The last wheel of a small gearhead turns the output shaft at 46 rpm, with 8 N m all day and 21 N m in a jam, in both directions.

It meshes with a hardened 14-tooth spur pinion, module 0.9, 20°, profile shift +0.3, 13 mm long, at 22.5 mm centre distance. The stage ratio is 18 to 7. The shaft's seat is 13.03 mm before it is knurled, with a 14 mm shoulder behind it. The front face runs against a hardened thrust washer, 12.8 × 22.2 mm. Another wheel passes 13 mm behind that face, and the case leaves a round space of 35.2 mm. Lubrication is soft grease for life. Make 8,000 a year.

Eighteen to seven on a 14-tooth pinion is 36 teeth, 32.4 mm in pitch diameter. A shift of -0.3 answers the pinion's and keeps the centre distance. The tips come to 33.7 mm, 0.8 mm clear of the case all round.

This is the most heavily loaded wheel in the train, so it takes nearly all the width there is: 12 mm, with 1 mm left to the wheel behind. The teeth carry 8/0.0162 = 494 N, and 1,300 N in a jam. With a form factor of about 0.3 the roots see 150 and 400 MPa. Case-hardened 16MnCr5 at 58 HRC bears both; it is turned, hobbed, hardened and ground.

The 13 mm bore is pressed on to the seat up to the shoulder, with a 0.2 mm chamfer at each end to start it straight. A 0.4 mm chamfer would open the bore to 13.8 mm and leave the 14 mm shoulder a ring only 0.1 mm wide to stop the wheel, which a broken edge would take away. At 0.2 mm the bore opens to 13.4 mm and the ring is 0.3 mm wide. The shaft's designer is asked to keep the radius in the shoulder's corner under 0.2 mm, so that the wheel seats. The flat front face serves as the thrust face, so no separate collar is needed.

The model, in CadQuery:

```python
"""Output wheel."""

import math
import cadquery as cq

LEAD_IN = 0.2  # chamfer at each end of the bore; more would leave the shaft's shoulder too little to stop the wheel
STAGE_3 = dict(pinion=14, wheel=36, module=0.9, shift=0.3, width=12)
PRESSURE_ANGLE, BACKLASH = 20, 0.04


def polar(radius, angle):
    return (radius * math.cos(math.radians(angle)), radius * math.sin(math.radians(angle)))


def gear(stage, which):
    """The hob's data for the pinion (shifted out) or the wheel (shifted in) of a stage."""
    sign = 1 if which == "pinion" else -1
    module, teeth, shift = stage["module"], stage[which], sign * stage["shift"]
    pitch = module * teeth
    return dict(teeth=teeth, module=module, shift=shift, pitch=pitch,
                tip=pitch + 2 * module * (1 + shift), root=pitch - 2 * module * (1.25 - shift))


WHEEL_3 = gear(STAGE_3, "wheel")
OUTPUT_SEAT = 13


def tooth_outline(g):
    """An involute gear's section, a tooth on +X."""
    alpha = math.radians(PRESSURE_ANGLE)
    base, root, tip = g["pitch"] / 2 * math.cos(alpha), g["root"] / 2, g["tip"] / 2
    thickness = g["module"] * (math.pi / 2 + 2 * g["shift"] * math.tan(alpha)) - BACKLASH

    def half_angle(r):
        roll = math.acos(min(base / r, 1))
        return math.degrees(thickness / g["pitch"] + math.tan(alpha) - alpha - math.tan(roll) + roll)

    start, step = max(base, root), 360 / g["teeth"]
    radii = [start + (tip - start) * (k / 4) ** 1.5 for k in range(5)]
    outline = cq.Workplane("XY").moveTo(*polar(root, -half_angle(start)))
    for middle in (k * step for k in range(g["teeth"])):
        rising = [polar(r, middle - half_angle(r)) for r in radii]
        falling = [polar(r, middle + half_angle(r)) for r in reversed(radii)]
        if root < start:
            outline = outline.lineTo(*rising[0])
        outline = (
            outline.spline(rising[1:], includeCurrent=True)
            .threePointArc(polar(tip, middle), falling[0])
            .spline(falling[1:], includeCurrent=True)
        )
        if root < start:
            outline = outline.lineTo(*polar(root, middle + half_angle(start)))
        outline = outline.threePointArc(
            polar(root, middle + step / 2), polar(root, middle + step - half_angle(start))
        )
    return outline.close()


g = WHEEL_3
width = STAGE_3["width"]
bore = OUTPUT_SEAT

wheel = (
    tooth_outline(g)
    .extrude(width)
    .faces(">Z")
    .workplane(origin=(0, 0, 0))
    .hole(bore)
    .edges(cq.selectors.RadiusNthSelector(0))
    .chamfer(LEAD_IN)
)

result = wheel
```
